The low link pin of a grapple has a round head that lies on the link bar. Something must hold that head down and stop it from turning, yet come off with one spanner. Design that piece.

From the pin's axis and the bar's face: the head is 50 mm across and 6 high, with a 20 mm stub rising 4 more in its middle. Its rim has a round notch of 8.2 mm radius, centred 29 mm out. An M8 thread in the bar lies on the same centre. The bolt is 20 long, with a lock washer of 13.5 mm, 2.5 high.

Greased bushes can turn the pin with 130 Nm, either way. The head must not be clamped hard, since the bar's bore and the pin need not be quite square.

It hangs low, in mud. Yearly need: 250.

The notch is round, so a round collar fits it at any angle and can be turned complete from C45 bar and parted off.

The body is 16 mm across, 0.2 mm smaller in radius than the notch. It is 6.2 high against the head's 6, so the bolt clamps the collar to the bar while the head keeps 0.2 mm of play.

A flange of 26 mm, 3 thick, reaches 4.8 mm over the head beyond the notch, and holds the pin in. It stays 6 mm clear of the stub.

When the pin tries to turn, the notch's corner pushes the collar with a lever of 23 mm: 130 / 0.0232 = 5.6 kN. Round the 9 mm bolt hole the body has 137 mm², so it shears at 41 MPa.

The bolt is the weaker link, for the collar only stands on the bar. Tightened to 17 kN, it gives 17 x 0.15 = 2.6 kN of friction, so at full torque the collar slips until its hole meets the bolt. With all 5.6 kN on the thread's core of 32.8 mm², the bolt shears at 171 MPa. Its preload adds 17 000 / 36.6 = 464 MPa of tension, and together they make √(464² + 3 x 171²) = 551 MPa. A bolt of class 8.8 yields at 640 and holds a single push; a softer one must not go in.

It won't last, though. Where the torque reverses, the collar shifts to and fro and works the bolt. Beyond what friction takes, the thread feels (5600 - 2600) / 32.8 = 91 MPa of shear each way, and bending besides, while an M8 thread endures only about 50 MPa to and fro. In time the bolt breaks, and the pin can turn and work its way out. So the lock as drawn misses its need.

The bar must get a seat round the thread, 16 H7 and 4 mm deep, and the collar's body must be turned to h6 and made 4 mm longer to stand in it. The seat then takes the push at 5600 / (16 x 4) = 88 MPa, the body shears at its 41 MPa, and the bolt only holds the collar down. It must then be 25 long, which leaves 25 - 2.5 - 9.2 - 4 = 9.3 mm in the thread. Until that is done, look at the bolt at each greasing, though a crack in its thread won't show, and fit a new one whenever the collar comes off.

The collar is 9.2 high in all. With the washer that leaves 8.3 mm of the bolt in the bar, about one diameter.

CAD program (FreeCAD, mm):

```python
"""Locking collar. Stands in the notch of the low link pin's head and reaches over it.

z = 0 is the bar's face; the origin lies on the bolt's axis, 29 mm from the pin's."""

import FreeCAD as App
import Part
from FreeCAD import Vector

SHORT_HEAD_T = 6
LOCK_D = 16
LOCK_FLANGE_D = 26
LOCK_FLANGE_T = 3
LOCK_PLAY = 0.2
CLEAR = {6: 6.6, 8: 9, 10: 11, 12: 13.5, 20: 22}

collar = Part.makeCylinder(LOCK_D / 2, SHORT_HEAD_T + LOCK_PLAY)
flange = Part.makeCylinder(LOCK_FLANGE_D / 2, LOCK_FLANGE_T, Vector(0, 0, SHORT_HEAD_T + LOCK_PLAY))
hole = Part.makeCylinder(CLEAR[8] / 2, SHORT_HEAD_T + LOCK_PLAY + LOCK_FLANGE_T + 2, Vector(0, 0, -1))

result = collar.fuse(flange).cut(hole).removeSplitter()
Part.show(result)
```
